The rear part of a robot's lift module needs its cover: top, rear end and the step down to a lower front sheet. It is wiped daily with alkaline cleaner. Heights are from the floor, lengths from the robot's centre, forward positive.

- Two 40 mm pins rise through it at -370 and 10. Round each, an 84 mm bush face at 508.5 supports the cover, with four M5 threads below it on a 72 mm circle, at 45 degrees to the robot's length.
- A 30 mm sensor stands at -300, 235 mm to the left.
- The front sheet's top is at 453, and the step's face is at 60.
- Side sheets, 1.5 mm thick, have their outer faces 540 apart.
- Below, the base's shoulder is at 314; it is flat from -409 to -433, and the base ends at -445.
- A cart's sockets pass over at 530.

It carries no cart load. 400 a year.

Daily alkaline cleaning and passing carts rule out paint, so the cover is 304 stainless, 1.5 mm thick. It is laser-cut and bent twice: the rear wall and the front riser both fold down from the top.

The top lies at 510 mm, directly on the two bushes, which leaves 20 mm under the cart's sockets. The riser ends at 453, on the front sheet. The rear wall stands at -420, over the flat part of the base's shoulder, and stops 2 mm above it, so the cover's weight stays on the bushes.

The sheet is 537 mm wide and fits between the two sides, to which it is welded; passivating follows. The pin holes are 43 mm, so a pin never touches the sheet and its bush alone guides it. Eight 5.5 mm holes take the screws into the bushes' pattern, and a 30.5 mm hole takes the sensor.

The model, in CadQuery:

```python
"""Hood. x points to the robot's right and y forward, from its centre; z = 0 is the rear wall's lower edge, 316 mm above the floor."""

import math
import cadquery as cq

HOUSING_W, HOUSING_L, HOUSING_Z, HOUSING_T = 540, 840, 316, 1.5
HOOD_Z, CONSOLE_Z, STEP_Y = 510, 453, 60
CART_SENSOR_AT = (-235, -300)
CART_SENSOR_D = 30
PIN_D = 40
PIN_PITCH = 380
LIFT_Y = -180
PIN_YS = (LIFT_Y - PIN_PITCH / 2, LIFT_Y + PIN_PITCH / 2)
GUIDE_PCD = 72
CLEAR = {3: 3.4, 4: 4.5, 5: 5.5, 6: 6.6, 8: 9, 10: 11, 12: 12.5, 16: 16.2}


def ring(pcd, count, start=45, x=0, y=0):
    """Holes evenly spaced on a pitch circle."""
    turns = [math.radians(start + 360 * k / count) for k in range(count)]
    return [(x + pcd / 2 * math.cos(a), y + pcd / 2 * math.sin(a)) for a in turns]


GUIDE_SCREWS = [p for y in PIN_YS for p in ring(GUIDE_PCD, 4, y=y)]


def bend_radius(t):
    return t if t < 3 else t + 1


rear, top, step = -HOUSING_L / 2, HOOD_Z - HOUSING_Z, STEP_Y
step_end = CONSOLE_Z - HOUSING_Z

# Sheet section, then the inside and outside of its two bends
hood = (
    cq.Workplane("YZ")
    .polyline([
        (rear, 0),
        (rear, top),
        (step, top),
        (step, step_end),
        (step - HOUSING_T, step_end),
        (step - HOUSING_T, top - HOUSING_T),
        (rear + HOUSING_T, top - HOUSING_T),
        (rear + HOUSING_T, 0),
    ])
    .close()
    .extrude(HOUSING_W / 2 - HOUSING_T, both=True)
    .edges("|X").edges(">>Z[-2]").fillet(bend_radius(HOUSING_T))
    .edges("|X").edges(">Z").fillet(bend_radius(HOUSING_T) + HOUSING_T)
)

# Holes for the pins, their guides' screws and the cart sensor
hood = (
    hood.copyWorkplane(cq.Workplane("XY", origin=(0, 0, top)))
    .pushPoints([(0, y) for y in PIN_YS]).hole(PIN_D + 3)
    .pushPoints(GUIDE_SCREWS).hole(CLEAR[5])
    .pushPoints([CART_SENSOR_AT]).hole(CART_SENSOR_D + 0.5)
)

result = hood
```
